This bar closes the left edge of a delivery vehicle's deck and holds down the cargo box.

- Datum: y runs rearward from the front axle; depths are from the deck's top plane, insets from its outer side plane.
- Carriers: five 40 mm square tubes at y = −160, 170, 330, 725 and 1,310. Their tops lie 4 mm deep and their ends 4 mm inset.
- Box: M10 bolts from above, 22 mm inset, at y = 380, 680 and 1,262. Nuts go on from below.
- Side panel: M6 screws from outside, 27 mm deep, at y = 25, 722 and 1,090.
- Wheel liners: M6 screws from below, 23 mm inset, at y = 0 and 1,055.
- A bumper tab hangs from its lower edge, from y = 1,310 to 1,345.
- Load: 3.2 N/mm downward under the box, kerb strikes included.
- Salted roads; 200 a year.

Screws come from above, below and the side, so the bar needs one level and one upright face. Steel angle of 40 × 40 × 4 mm gives both. Its level leg lies on the carriers and its upright leg covers their open ends, but for a 2 mm slit at the bottom. Rolled angle has a root radius of 6 mm, which the program leaves out, so the upper edge of each carrier's end must be ground off by 6 mm each way before the angle seats.

The longest free span is 545 mm, between the last two carriers. There, 3.2 × 545² / 8 = 119 N m gives about 85 MPa at the screw hole in the upright leg, well inside S235.

The 4 mm wall also holds the M6 threads directly. Four turns are enough for panels and liners. The box bolts carry more, so they pass through 11 mm holes to nuts.

The angle is sawn to 1,525 mm, then drilled and tapped in a jig, welded to the carriers and powder coated with the threads masked.

CAD program (CadQuery, mm):

```python
"""Left deck edge. x runs inward from the outer side plane, y down from the deck's top plane, and z forward from the bar's rear end, which lies 1,345 behind the front axle."""

import cadquery as cq

WHEELBASE = 1055
DECK_Z = 570
SKIRT_SCREW_Y = (25, 722, 1090)
SKIRT_SCREW_Z = 543
LINER_SCREW_X = 445
TUBE = 40
ANGLE_T = 4
EDGE_X, EDGE_Y = 468, (-180, 1345)
BOX_BOLT_X, BOX_BOLT_Y = 446, (380, 680, 1262)

CLEAR = {3: 3.4, 4: 4.5, 5: 5.5, 6: 6.6, 8: 9, 10: 11, 12: 12.5}


def edge_holes(body, side):
    """Bolt holes for the box and tapped holes for the skirt and the liners, in the deck edge's own axes: its legs run along +x and +y."""

    def points(at, run):
        return [(at, EDGE_Y[1] - y if side > 0 else y - EDGE_Y[0]) for y in run]

    return (
        body.copyWorkplane(cq.Workplane("XZ"))
        .pushPoints(points(EDGE_X - BOX_BOLT_X, BOX_BOLT_Y))
        .circle(CLEAR[10] / 2)
        .cutBlind(-ANGLE_T)
        .copyWorkplane(cq.Workplane("YZ"))
        .pushPoints(points(DECK_Z - SKIRT_SCREW_Z, SKIRT_SCREW_Y))
        .circle(6 / 2)
        .cutBlind(ANGLE_T)
        .copyWorkplane(cq.Workplane("XZ"))
        .pushPoints(points(EDGE_X - LINER_SCREW_X, (0, WHEELBASE)))
        .circle(6 / 2)
        .cutBlind(-ANGLE_T)
    )


side = 1

angle = (
    cq.Workplane("XY")
    .polyline([(0, 0), (TUBE, 0), (TUBE, ANGLE_T), (ANGLE_T, ANGLE_T), (ANGLE_T, TUBE), (0, TUBE)])
    .close()
    .extrude(EDGE_Y[1] - EDGE_Y[0])
)

result = edge_holes(angle, side)
```
